- Encloses the knee drive of a walking robot's left leg against dust, fingers and knocks.
- Datum: knee axis, which lies along y; x forward, y outward, z up.
- The drive is 130 mm in diameter, from y = −46 (output) to y = 58. It has radial M3 threads at y = −29: one at x = −42, z = −50, one at x = 64, z = −11.
- Beyond y = −46 the shin's yoke turns.
- The shin sweeps round the drive outside a radius of 78.5 mm, through 135°. Fully folded, the calf (radius 46.5) is centred at x = −79, z = 106.
- The thigh's cover ends at z = 80 and turns about an upright axis at x = 18, y = 0. A bracket comes down there from z = 79.
- Two plugs, 19 mm apart, leave the drive at y = 50, upward and 20° to the rear. The front one has a fuse holder, 13 mm wide, that reaches outward to y = 74.5. Both are plugged in from outside, once the cover is on.
- One per robot, 20 robots a year.

Everything that moves is on the inner side or outside the 78.5 mm sweep, so the cover is a cup that slides on from outside. Its drum has a 74 mm radius, is closed at y = 66 with a 12 mm rounded edge, and ends at y = −45, short of the yoke. The drum's axis is 3 mm behind the knee's, so it keeps at least 1.5 mm from the shin.

A neck rises to z = 78 and surrounds the bracket, leaving a 2 mm gap to the turning thigh cover. Its back is drawn in to x = −36 at the top, 5 mm from the folded calf.

A 42 mm wide window, turned 20° to the rear, lets both plugs out. It also cuts through the rim of the closed end, where the fuse holder stands out and the plugs go in. Two bosses take M3 screws. With these blended shapes and no mould to pay off, it is printed in PA12, 2 mm thick.

The model, in FreeCAD:

```python
"""Knee cover left."""

import math

import FreeCAD as App
import Part
from FreeCAD import Vector

X, Y, Z = Vector(1, 0, 0), Vector(0, 1, 0), Vector(0, 0, 1)
CLEAR = {3: 3.4}
WALL = 2  # printed covers

XL_OD = 130  # housing
XL_RING = 9  # thickness of the plate that it is mounted to
XL_Z_COVER = -17

KNEE_UPRIGHT = 36  # from the yaw axis to the upright's inner face
KNEE_CLOCK = 20  # the upright's drive is turned so far
KNEE_ROWS = [(5, -50, 69, -75, 58, 4), (30, -44, 76, -75, 58, 3.4), (55, -37, 74, -75, 56, 2.8), (78, -36, 73, -75, 54, 2.3)]
KNEE_R, KNEE_X, KNEE_COVER_Y, KNEE_EDGE = 74, -3, (-45, 66), 12
FAR = 700


def polar(radius, degrees):
    return radius * math.cos(math.radians(degrees)), radius * math.sin(math.radians(degrees))


def post(places, diameter, z0, z1):
    """A cylinder from z0 to z1 at each place, given as a point and a direction."""
    return [Part.makeCylinder(diameter / 2, z1 - z0, point + way * z0, way) for point, way in places]


def even(rows, count=22):
    """Rows at even steps, on curves that pass through the given ones without overshooting."""
    steps = [math.hypot(b[0] - a[0], max(abs(v - u) for u, v in zip(a[1:5], b[1:5]))) for a, b in zip(rows, rows[1:])]
    rates = [[(v - u) / h for u, v in zip(a, b)] for a, b, h in zip(rows, rows[1:], steps)]
    slopes = [rates[0], *([2 * p * q / (p + q) if p * q > 0 else 0 for p, q in zip(a, b)] for a, b in zip(rates, rates[1:])), rates[-1]]
    out = []
    for i in range(count):
        s, k = i * sum(steps) / (count - 1), 0
        while k < len(steps) - 1 and s > steps[k]:
            s, k = s - steps[k], k + 1
        t, h = s / steps[k], steps[k]
        out.append([(1 + 2 * t) * (1 - t) ** 2 * a + t * (1 - t) ** 2 * h * p + t * t * (3 - 2 * t) * b + t * t * (t - 1) * h * q
                    for a, b, p, q in zip(rows[k], rows[k + 1], slopes[k], slopes[k + 1])])
    return out


def lofted(rows, wall=0, count=14):
    """A smooth body through rows. With wall, the room inside it, which runs out at the foot and at the top."""
    rays = [polar(1, 20 + k * 11.25) for k in range(32)]
    grid = []
    for z, x0, x1, y0, y1, n in even(rows, count):
        ring = []
        for u, v in rays:
            f = (abs(u) ** n + abs(v) ** n) ** (1 / n)
            ring.append(Vector((x0 + x1 + u * (x1 - x0) / f) / 2, (y0 + y1 + v * (y1 - y0) / f) / 2, z))
        grid.append(ring)

    def inward(i, k):
        if not wall:
            return grid[i][k]
        along = grid[i][(k + 1) % 32] - grid[i][k - 1]
        out = along.cross(grid[min(i + 1, count - 1)][k] - grid[max(i - 1, 0)][k])
        out.normalize()
        if 0 < i < count - 1:
            return grid[i][k] - out * wall
        level = Vector(out.x, out.y, 0)
        return grid[i][k] - level * (wall / level.Length ** 2) + Z * (0.3 if i else -0.3)

    wires = []
    for i in range(count):
        curve = Part.BSplineCurve()
        curve.interpolate(Points=[inward(i, k) for k in range(32)], PeriodicFlag=True, Parameters=[float(k) for k in range(33)])
        wires.append(Part.Wire([curve.toShape()]))
    return Part.makeLoft(wires, True, False, False, 8)


def cover_seats(angles):
    """Tapped holes in the housing's side that carry covers."""
    centre = Vector(0, -(KNEE_UPRIGHT + XL_RING + 1) - XL_Z_COVER, 0)
    seats = []
    for a in angles:
        c, s = polar(1, a + KNEE_CLOCK)
        way = Vector(-s, 0, c)
        seats.append((centre + way * (XL_OD / 2), way))
    return seats


COVER_GRIP = 2  # under the head of a cover screw


def hollow(skin, room, seats, boss=11, reach=60):
    """A cover: its skin less its room, with a counterbored boss down to each screw seat."""
    core = room.cut(post(seats, boss, 0, reach))
    cover = skin.cut(core)
    cover = cover.cut(post(seats, CLEAR[3], -2, COVER_GRIP))
    return cover.cut(post(seats, 7, COVER_GRIP, reach + 20))


def barrel(place, radius, z0, z1, edge):
    """A drum round a drive, rounded at its blind end z0."""
    drum = Part.makeCylinder(radius, z1 - z0, Vector(0, 0, z0))
    drum = drum.makeFillet(edge, [e for e in drum.Edges if e.CenterOfMass.z < z0 + 0.1])
    return drum.transformed(place.toMatrix())


KNEE_COVER_ANGLES = (120, 240)


def knee_skin(wall):
    y0, y1 = KNEE_COVER_Y
    # the drum's seam lies where the way to the socket is cut
    place = App.Placement(Vector(KNEE_X, 0, 0), App.Rotation(X, 90) * App.Rotation(Z, 97))
    drum = barrel(place, KNEE_R - wall, wall - y1, 10 - y0, KNEE_EDGE - wall)
    skin = lofted(KNEE_ROWS, wall).fuse(drum)
    return skin.cut(Part.makeBox(2 * FAR, y0 - wall + FAR, 2 * FAR, Vector(-FAR, -FAR, -FAR)))


cover = hollow(knee_skin(0), knee_skin(WALL), cover_seats(KNEE_COVER_ANGLES))

groove_at = Vector(KNEE_X, KNEE_COVER_Y[1] - 0.8, 0)
groove = Part.makeCylinder(88 / 2, 1.8, groove_at, Y).cut(Part.makeCylinder(84 / 2, 1.8, groove_at, Y))
cover = cover.cut(groove)

way = Part.makeBox(42, FAR - 40, 41, Vector(-21, 40, 59))  # way to the socket
way = way.makeFillet(4, [e for e in way.Edges if e.BoundBox.YLength > 100])
way.rotate(Vector(0, 0, 0), Y, -KNEE_CLOCK)
cover = cover.cut(way)

result = cover
Part.show(result)
```
